Two 6901 ball bearings (12 x 24 x 6 mm) sit in one straight bore, 24 mm H7, with a gap of 12 mm between their facing sides. Something must keep the outer rings that far apart. The front ring rests on a lip in the bore, and a sleeve presses on the rear one from behind, so the part is held lightly between them.

Inside it turns a sleeve of 15 mm diameter, also 12 mm long, which separates the inner rings; they are pressed up against it when the shaft goes in. The part must touch neither that sleeve, nor the inner rings, nor the seals. It slides in by hand from the open end, and should come out again when the bearings are changed. Axial load from the hand is up to about 30 N. The place is dry and closed. We need one a year.

The gap sets the length, 12 mm, with both ends turned square in the same setting so that the outer rings stand parallel. It must match the inner sleeve's length within 0.02 mm, by micrometer: the bearings have only a few hundredths of axial play, and a larger difference would press the balls against the sides of their grooves. A plain turned ring of aluminium 6061-T6 is enough for 30 N.

I make the outside 23.96 mm, at least 0.04 mm under the bore, so that it slides in and out by hand. Small chamfers of 0.3 mm at both outer edges keep it from catching on the way.

The bore is my one real choice. At 21 mm it leaves a wall of about 1.5 mm that bears on the outer rings near their rims, and 3 mm all round the turning sleeve. A thicker wall would bring the ends closer to the seals, and 30 N doesn't ask for it.

CAD program (CadQuery, mm):

```python
"""Bearing spacer."""

import cadquery as cq

LEAD_IN = 0.3
BEARING_D = 24
BEARING_W = 6
BEARINGS_X, RING_BORE = (77, 95), 21


def turned(*profile):
    """Revolves (radius, z) corners about Z."""
    return cq.Workplane("XZ").polyline(profile).close().revolve(360, (0, 0), (0, 1))


def sleeve(bore, d, long, lead=LEAD_IN):
    return [(bore / 2, 0), (d / 2 - lead, 0), (d / 2, lead), (d / 2, long - lead), (d / 2 - lead, long), (bore / 2, long)]


RING_FIT = BEARING_D - 0.04
SPACER_PROFILE = sleeve(RING_BORE, RING_FIT, BEARINGS_X[1] - BEARINGS_X[0] - BEARING_W)

spacer = turned(*SPACER_PROFILE)

result = spacer
```
